- Housing of a two-stage wheel drive that also serves as the wheel's swing arm; left and right drives, 600 a year.
- Datum: output axis; x toward the pivot, y up, z outward from the motor's face (mm).
- Layshaft at x = 51, motor at 99, pivot at 150.
- Gears: 86 mm across on the output, 80 on the layshaft, between z = 13 and 40.
- Inner bearings: 32 × 9 (output), 26 × 8 (layshaft). A cover at z = 42 holds the outer ones, in line within 0.03.
- Motor: 22 mm pilot, M4 screws on an 80 mm circle.
- Pivot: 12 mm pin in flanged bushes, 14 outside, between ears 44.3 apart.
- Spring: 32 mm seat at x = 0, y = 58, with an M4 screw; up to 250 N.
- Rubber stops at x = -70, y = ±30.5, met after 15 mm of wheel travel.
- Wheel: 290 N upward at z = 84, 24 N m peak. Grease inside.

Bearing seats, pilot and pivot must stay true to one another, and the part is also a loaded arm. I mill it from aluminium 6061-T6 bar, 42 mm deep, with the pocket open toward the cover.

The pocket follows the gears with 2 mm to spare: radii of 45 and 42 mm round tips of 43 and 40. The wall is 9 mm, which leaves 2.5 mm on each side of the M4 cover screws. Two 4 mm dowels line up the cover. The floor is 12 mm thick, enough to sink the 9 mm bearing and to hold the motor's threads.

The wheel pushes 63 mm outside the spring's line, which twists the arm with 290 × 63 = 18 N m. Bushes at both ends of the full-depth pivot lug, 32 mm apart, take that as about 570 N each, or 4 MPa.

A tail behind the output axis meets the stops. Spring pads above and below make the case symmetrical, so one part serves both sides of the robot.

The part in CadQuery (millimetres):

```python
"""Gear case. Here x runs away from the pivot, so every x of the brief changes its sign: the pivot is at -150, and the stops are at 70."""

import math
import cadquery as cq

MODULE = 1
PINION_TEETH = 18
FIRST_TEETH = 78
SECOND_TEETH = 84
LAY_X = -MODULE * (PINION_TEETH + SECOND_TEETH) / 2
MOTOR_X = LAY_X - MODULE * (PINION_TEETH + FIRST_TEETH) / 2
PIVOT_X = -150
LUG_R = 12
BUSH = (14, 12, 20)
CASE_FLOOR = 12
CASE_H = 42
CASE_WALL = 9
CAVITY = ((0, 45), (LAY_X, 42), (MOTOR_X, 26))  # x and radius
PAD_Y, PAD_W, TAIL_X, TAIL_HALF, END_PLAY = 58, 34, 70, 8, 0.2
BEARINGS = {"6000": (10, 26, 8), "6002": (15, 32, 9), "6004": (20, 42, 12)}
PRESS = 0.03
SEAT_PLAY = 0.01
MOTOR_D = 70
MOTOR_PILOT = 22
MOTOR_PCD = 80
SIDES = (-1, 1)
UP = (0, 0, 1)
DOWN = (0, 0, -1)


def sin(angle):
    return math.sin(math.radians(angle))


def cos(angle):
    return math.cos(math.radians(angle))


def tan(angle):
    return math.tan(math.radians(angle))


def circle(d, *angles, at=(0, 0)):
    return [(at[0] + d / 2 * cos(a), at[1] + d / 2 * sin(a)) for a in angles]


def seat(at, out):
    """The face on which a fastener bears; z points out of the work."""
    return cq.Plane(origin=at, normal=out)


def blind(seats, d, depth, drill, beyond, point=140):
    """Blind holes of a depth, with the drill's run beyond it and its point."""
    r = drill / 2
    outline = [(0, 1), (d / 2, 1), (d / 2, -depth), (r, -depth), (r, -depth - beyond), (0, -depth - beyond - r * tan(90 - point / 2))]
    hole = cq.Workplane("XZ").polyline(outline).close().revolve(360, (0, 0, 0), (0, 1, 0)).val()
    return cq.Workplane().newObject([hole.moved(s.location) for s in seats])


PITCH = {3: 0.5, 4: 0.7, 5: 0.8, 6: 1, 12: 1.75}


def tapped(seats, d, depth):
    return blind(seats, d, depth, round(d - PITCH[d], 1), 2.5 * PITCH[d])


def mouths(seats, d, size):
    """Lead-ins at the mouths of holes."""
    return cq.Workplane().newObject(
        [cq.Solid.makeCone(d / 2 + size, d / 2 - 0.2, size + 0.2, s.origin, s.zDir * -1) for s in seats]
    )


COVER_SPOTS = [p for (x, r), angle in zip(CAVITY, (40, 95, 135)) for p in circle(2 * r + CASE_WALL, angle, -angle, at=(x, 0))]
DOWEL_SPOTS = [(CAVITY[0][1] + CASE_WALL / 2, 0), (MOTOR_X - CAVITY[2][1] - CASE_WALL / 2, 0)]
MOTOR_SPOTS = circle(MOTOR_PCD, 45, 135, 225, 315)
MOTOR_SEATS, MOTOR_THREAD = [seat((MOTOR_X + x, y, 0), DOWN) for x, y in MOTOR_SPOTS], (4, 8.2)
PAD_SEATS = [seat((0, side * PAD_Y, CASE_H / 2), (0, side, 0)) for side in SIDES]


def capsule(grow, z=0):
    """The outline round the three shafts."""
    a, b = [math.degrees(math.acos((a[1] - b[1]) / (b[0] - a[0]))) for a, b in zip(CAVITY, CAVITY[1:])]
    at = lambda k, angle: circle(2 * (CAVITY[k][1] + grow), angle, at=(CAVITY[k][0], 0))[0]
    return (
        cq.Workplane("XY", origin=(0, 0, z))
        .moveTo(*at(0, -a))
        .threePointArc(at(0, 0), at(0, a))
        .lineTo(*at(1, a))
        .threePointArc(at(1, (a + b) / 2), at(1, b))
        .lineTo(*at(2, b))
        .threePointArc(at(2, 180), at(2, -b))
        .lineTo(*at(1, -b))
        .threePointArc(at(1, -(a + b) / 2), at(1, -a))
        .close()
    )


def case_outline():
    motor = (
        cq.Workplane("XY", origin=(MOTOR_X, 0, 0))
        .rect(MOTOR_D, MOTOR_D)
        .extrude(-1)
        .edges("|Z")
        .fillet(6)
    )
    blank = (
        capsule(CASE_WALL)
        .extrude(-1)
        .union(cq.Workplane().rect(PAD_W, 2 * PAD_Y).extrude(-1))
        .union(motor)
        .union(
            cq.Workplane("XY", origin=((PIVOT_X + MOTOR_X) / 2, 0, 0))
            .slot2D(MOTOR_X - PIVOT_X + 2 * LUG_R, 2 * LUG_R)
            .extrude(-1)
        )
        .union(
            cq.Workplane("XY", origin=(TAIL_X / 2 + 5, 0, 0))
            .rect(TAIL_X + 10, 2 * TAIL_HALF)
            .extrude(-1)
        )
    )
    outline = blank.faces(">Z").val().outerWire()
    return outline.offset2D(8, "intersection")[0].offset2D(-8, "arc")[0]


def bearing_seat(x, name, face, way, play=0):
    """A seat that is sunk from a face, with a lead-in, and a relief under the inner ring."""
    _, outside, width = BEARINGS[name]
    r, floor = (outside + SEAT_PLAY) / 2, face + way * (width + play)
    outline = [(0, face), (r + 0.5, face), (r, face + way * 0.5), (r, floor), (r - 2.5, floor), (r - 2.5, floor + way * 0.5), (0, floor + way * 0.5)]
    return cq.Workplane("XZ", origin=(x, 0, 0)).polyline(outline).close().revolve(360, (0, 0, 0), (0, 1, 0))


case = (
    cq.Workplane(obj=case_outline())
    .toPending()
    .extrude(CASE_H)
    .cut(capsule(0, CASE_FLOOR).extrude(CASE_H))
    .cut(bearing_seat(0, "6002", CASE_FLOOR, -1, END_PLAY))
    .cut(bearing_seat(LAY_X, "6000", CASE_FLOOR, -1, END_PLAY))
    .cut(cq.Workplane("XY", origin=(MOTOR_X, 0, 0)).circle(MOTOR_PILOT / 2).extrude(CASE_FLOOR))
    .cut(cq.Workplane("XY", origin=(PIVOT_X, 0, 0)).circle(BUSH[0] / 2).extrude(CASE_H))
    .cut(mouths([seat((MOTOR_X, 0, 0), DOWN)], MOTOR_PILOT, 0.5))
    .cut(mouths([seat((PIVOT_X, 0, 0), DOWN), seat((PIVOT_X, 0, CASE_H), UP)], BUSH[0], 1))
    .cut(tapped(MOTOR_SEATS, *MOTOR_THREAD))
    .cut(tapped([seat((x, y, CASE_H), UP) for x, y in COVER_SPOTS], 4, 11))
    .cut(blind([seat((x, y, CASE_H), UP) for x, y in DOWEL_SPOTS], 4 - PRESS, 8, 3.8, 1))
    .cut(mouths([seat((x, y, CASE_H), UP) for x, y in DOWEL_SPOTS], 4, 0.4))
    .cut(tapped(PAD_SEATS, 4, 8))  # either pad takes the spring, so that one case serves both sides
)

result = case
```
